One of these on each side wall guides three sliding trays in a 1U enclosure. Datum: wall face (x, inwards), enclosure front (y), mid-height (z); mm.

- Wall: 3.4 holes at y 58, z ±6.75, and y 85, z 0. Slots 6 x 3.4 run along y at y 265 and 325, z ±6.75, and y 245, z 0. Clinch nuts for the rack ears, 6.3 across, stand 1.5 out of its face at y 105, 145, 185 and 225, z ±10.
- Tray runners, glass-filled nylon: faces at x 15.9, tongues 4.2 high reaching x 7.9, at z 0 and ±13.5. Shut, they span y 48 to 360, which is the closed end.
- Each tongue has two sprung teeth reaching x 5.8, 3.5 N/mm: a pawl, square in front at y 156, and a bump at y 285.
- Travel 110, then a dead stop for 100 N.
- Per side, the tray must resist 5 N forwards when shut and 7.5 N rearwards when out.
- Trays enter from the front.
- -20 to +60 °C; 8,000 a year, both hands.

Acetal runs dry against nylon and moulds to shape, so one piece holds three grooves 4.6 high, with 0.4 of play for the tongues. The grooves open along the mould's pull, and their closed rear ends stop the trays at y 360.

The groove floor lies at x 5.2. Shoulders and cams 2 high reach x 7.2, so each tooth must yield 1.4, or 4.9 N. With friction of 0.25, a 45° ramp holds the shut tray with 4.9 x 1.25/0.75 = 8 N. A 50° ramp holds it open with 10 N. The other sides slope at 22° for easy entry. A square shoulder at y 46 stops the pawl after 110.

The back is cored between ribs to a 2.4 web, and the pockets, 2.8 deep, clear the clinch nuts. Six bosses take 2.9 tapping screws through the wall, and two pins locate the rail. Only the front holes are round, so it grows rearwards along the slots. It is symmetrical in height and fits the other wall turned over.

CAD program (FreeCAD, mm):

```python
"""Rail. The right rail; turned over it is the left one. x = 0 is the wall's face, but x grows outwards here: what lies inwards of the wall has negative x."""

from math import hypot, radians, sqrt, tan

import FreeCAD as App
import Part
from FreeCAD import Vector

HALF = 215
T = 1.2
WALL_X = HALF - T - 0.2
WALL_IN = WALL_X - T
EAR_PITCH = 40
TRAY_PITCH = 13.5
TRAVEL = 110
TRAY_X = 196.5
DRAFT = 0.5
RIB = 1.5
TONGUE_H = 4.2
TAIL_END = 360
TONGUE_W = 8
PAWL_Y, BUMP_Y, TOOTH_H, BITE = 156, 285, 2.1, 1.4  # the sprung teeth of the runners' tongues; a finger presses the pawl's tip, which stands out of the rail at full travel
LEAD_IN, HOLD_SHUT, HOLD_OPEN = (tan(radians(a)) for a in (22, 45, 50))  # slopes of the ramps that hold a tray against a plug going in
RAIL_Y, RAIL_H, RAIL_WEB, RAIL_PLAY, CAM_H = (40.5, TAIL_END + 3), 37, 2.4, 0.5, 2
RAIL_FACE, GROOVE_H = TRAY_X + RAIL_PLAY - WALL_IN, TONGUE_H + 0.4
GROOVE_FLOOR = TRAY_X + TONGUE_W + TOOTH_H - BITE + CAM_H - WALL_IN
STOP_Y, SHUT_CAM, OPEN_CAM = PAWL_Y - TRAVEL, BUMP_Y - 0.6 - BITE / HOLD_SHUT, BUMP_Y - TRAVEL + 0.6 + BITE / HOLD_OPEN
RAIL_SCREWS = [(y, s * TRAY_PITCH / 2) for y in (58, 265, 325) for s in (-1, 1)]  # the last two hold the rail with the covers off
RAIL_PINS = (85, 245)
PIN_D = 3.1
BOSS_D = 6
BOSS_L = 8.5
ST29_PILOT = 2.3

(front, back), web = RAIL_Y, GROOVE_FLOOR + RAIL_WEB
levels = [i * TRAY_PITCH for i in (-1, 0, 1)]
outer, inner = GROOVE_H / 2 + RAIL_WEB, GROOVE_H / 2
slope = tan(radians(DRAFT))
X = Vector(1, 0, 0)


def solid(faces):
    body = Part.Solid(Part.Shell(faces))
    if body.Volume < 0:
        body.reverse()
    return body


def tapered(x1, outline1, x2, outline2):
    """A solid with flat sides between two outlines of (y, z) points."""
    a = [Vector(x1, y, z) for y, z in outline1]
    b = [Vector(x2, y, z) for y, z in outline2]
    faces = [Part.Face(Part.makePolygon(end + end[:1])) for end in (a, b)]
    for i in range(len(a)):
        faces.append(Part.Face(Part.makePolygon([a[i - 1], a[i], b[i], b[i - 1], a[i - 1]])))
    return solid(faces)


def block(x, height, y1, y2, z, width):
    """A drafted block that narrows from x to x + height."""
    outlines = []
    for s in (0, abs(height) * slope):
        w = width / 2 - s
        outlines.append([(y1 + s, z - w), (y2 - s, z - w), (y2 - s, z + w), (y1 + s, z + w)])
    return tapered(x, outlines[0], x + height, outlines[1])


def pocket(y, length, width, r):
    """A drafted pocket from the wall's face down to the web, with round corners."""
    centres = [
        Vector(0, y + i * (length / 2 - r), k * (width / 2 - r))
        for i, k in ((1, 1), (-1, 1), (-1, -1), (1, -1))
    ]
    ways = [Vector(0, 1, 0), Vector(0, 0, 1), Vector(0, -1, 0), Vector(0, 0, -1)]
    ends = ((Vector(0, 0, 0), r), (Vector(web, 0, 0), r - abs(web) * slope))
    rims, faces = ([], []), []
    for i in range(4):
        c, following = centres[i], centres[(i + 1) % 4]
        u, v = ways[i], ways[(i + 1) % 4]
        starts, sides = [], []
        for rim, (shift, radius) in zip(rims, ends):
            p = c + shift
            start, stop = p + u * radius, p + v * radius
            far = following + shift + v * radius
            rim.append(Part.Arc(start, p + (u + v) * (radius * sqrt(0.5)), stop).toShape())
            rim.append(Part.LineSegment(stop, far).toShape())
            starts.append(start)
            sides.append((stop, far))
        faces.append(Part.LineSegment(starts[0], starts[1]).toShape().revolve(c, X, 90))
        (a, b), (d, e) = sides
        faces.append(Part.Face(Part.makePolygon([a, b, e, d, a])))
    faces += [Part.Face(Part.Wire(rim)) for rim in rims]
    return solid(faces)


def peg(x, y, z, d, height):
    """A drafted round peg that narrows from x to x + height."""
    length = abs(height)
    return Part.makeCone(
        d / 2, d / 2 - length * slope, length, Vector(x, y, z), X if height > 0 else Vector(-1, 0, 0)
    )


rail = block(GROOVE_FLOOR, -GROOVE_FLOOR, front, back, 0, RAIL_H)

# cored out between ribs
ribs = [front + RIB / 2] + [RAIL_PINS[0] + i * EAR_PITCH for i in range(7)] + [back - RIB / 2]
for a, b in zip(ribs, ribs[1:]):
    rail = rail.cut(pocket((a + b) / 2, b - a - RIB, RAIL_H - 2 * RIB, 0.8))

pegs = []
for places, d, proud in ((RAIL_SCREWS, BOSS_D, 0), ([(y, 0) for y in RAIL_PINS], PIN_D, T - 0.2)):
    pegs += [peg(web, y, z, d, proud - web) for y, z in places]
pegs += [peg(GROOVE_FLOOR, y, z, BOSS_D, -BOSS_L - GROOVE_FLOOR) for y, z in RAIL_SCREWS]
rail = rail.multiFuse(pegs)
for y, z in RAIL_SCREWS:
    rail = rail.cut(Part.makeCylinder(ST29_PILOT / 2, 2 * (BOSS_L + 1), Vector(-BOSS_L - 1, y, z), X))

# three grooves, shut at the rear
depth = GROOVE_FLOOR - RAIL_FACE
spread = depth * slope  # the draft opens each side of a groove this much at the rail's face
flare = inner + spread * hypot(1, 0.25)
bars = []
for z in levels:
    bar = block(GROOVE_FLOOR, -depth, front, back, z, 2 * outer)
    bar = bar.cut(block(RAIL_FACE, depth, front - 2, TAIL_END + spread, z, GROOVE_H + 2 * spread))
    # the mouths widen by 0.5 a side over the first 2 mm
    face_outline, floor_outline = (
        [(front - 2, z - w - 1), (front + 6, z - w + 1), (front + 6, z + w - 1), (front - 2, z + w + 1)]
        for w in (flare, inner)
    )
    bars.append(bar.cut(tapered(RAIL_FACE, face_outline, GROOVE_FLOOR, floor_outline)))
rail = rail.multiFuse(bars)

# the stop and the two cams in each groove
cams = []
for z in levels:
    for y, foot, s in ((STOP_Y, 0.05, -1), (SHUT_CAM, CAM_H / HOLD_SHUT, -1), (OPEN_CAM, CAM_H / HOLD_OPEN, 1)):
        profile = [(0, -s * foot), (0, s * (0.5 + CAM_H / LEAD_IN)), (-CAM_H, s * 0.5), (-CAM_H, 0)]
        points = [Vector(GROOVE_FLOOR + px, y + py, z - inner - 0.2) for px, py in profile]
        cams.append(Part.Face(Part.makePolygon(points + points[:1])).extrude(Vector(0, 0, 2 * (inner + 0.2))))
rail = rail.multiFuse(cams).removeSplitter()

result = rail
Part.show(result)
```
